A solar toy car turns its rear axle through a single 5 to 1 reduction, and this is the large gear. It meshes with a nylon pinion of 7 teeth, module 0.3, 20° pressure angle and profile shift +0.45, whose axis is 6.3 mm from the axle's and which is 3.0 mm wide, from 2.6 to 5.6 mm right of the car's centre plane; it must drive a knurled 1.5 mm steel axle that runs 7.5 mm above the ground, with the case's inner wall 11.2 mm right of centre. The axle torque peaks at 0.4 mN m at the start, the axle then runs at roughly 1,200 rpm, there is no lubrication, floor dust gets in, and drag matters because the motor has only milliwatts; 200,000 a year.

Five times seven gives 35 teeth. The pitch radii add up to 0.3 x 42 / 2 = 6.3 mm, so the gear takes a shift of -0.45 to balance the pinion's and keep that distance. Its teeth are thinned by 0.09 mm for backlash, because tight moulded teeth would cost more torque than the car can spare.

The tips reach 5.4 mm from the axle, which leaves 2.1 mm to the ground.

Tooth load is only 0.4 mN m / 5.25 mm = 0.08 N, so strength decides nothing. I make the face 2.0 mm wide so that the pinion overlaps it by 0.5 mm at each side, more than the axle's 0.2 mm of float.

Acetal runs dry on nylon with little friction. It is injection moulded and fed at three points spaced evenly round the boss, as the bore's core pin fills the middle, so that it shrinks evenly and stays round.

A 3.4 mm boss extends the bore to 4.5 mm. The bore is 1.48 mm, and the axle's knurl bites into that length to carry the torque.

CAD program (CadQuery, mm):

```python
"""Gear. The axle's line is the z axis, and +z points to the car's right; z = 0 is the toothed face 3.1 mm right of the car's centre plane."""

import math
import cadquery as cq

GRIP = 0.02  # interference on the axles and the motor's shaft, to which their knurls add 0.1
AXLE_D = 1.5
MODULE = 0.3
GEAR_TEETH = 35
SHIFT = 0.45
BACKLASH = 0.09
GEAR_WIDTH = 2.0
GEAR_HUB = 4.5


def teeth(count, shift, thinned=0.0):
    """An involute gear's outline, with a tooth on +x."""
    pressure, pitch = math.radians(20), MODULE * count / 2
    base, root, tip = pitch * math.cos(pressure), pitch + MODULE * (shift - 1.25), pitch + MODULE * (min(shift, 0.3) + 1)

    def spot(radius, middle, way):
        roll = math.acos(min(base / radius, 1))
        half = (MODULE * (math.pi / 2 + 2 * shift * math.tan(pressure)) - thinned) / (2 * pitch) + math.tan(pressure) - pressure - math.tan(roll) + roll
        return radius * math.cos(middle + way * half), radius * math.sin(middle + way * half)

    start = max(base, root)
    outline = cq.Workplane("XY").moveTo(*spot(start, 0, -1))
    for k in range(count):
        middle, following = 2 * math.pi * k / count, 2 * math.pi * (k + 1) / count
        up, down = ([spot(r, middle, way) for r in (start, (start + tip) / 2, tip)] for way in (-1, 1))
        outline = outline.threePointArc(up[1], up[2]).lineTo(*down[2]).threePointArc(down[1], down[0])
        if root < base:
            outline = outline.lineTo(*spot(root, middle, 1)).lineTo(*spot(root, following, -1))
        if k < count - 1:
            outline = outline.lineTo(*spot(start, following, -1))
    return outline.close()


hub = (
    cq.Workplane("XY", origin=(0, 0, 1))
    .circle(3.4 / 2)
    .extrude(GEAR_HUB - 1)
    .faces(">Z")
    .edges()
    .chamfer(0.2)
)

result = (
    teeth(GEAR_TEETH, -SHIFT, BACKLASH)
    .extrude(GEAR_WIDTH)
    .union(hub)
    .cut(cq.Workplane("XY").circle((AXLE_D - GRIP) / 2).extrude(GEAR_HUB + 1))
    .faces("<Z")
    .edges(cq.selectors.NearestToPointSelector((0, 0, 0)))
    .chamfer(0.2)
)
```
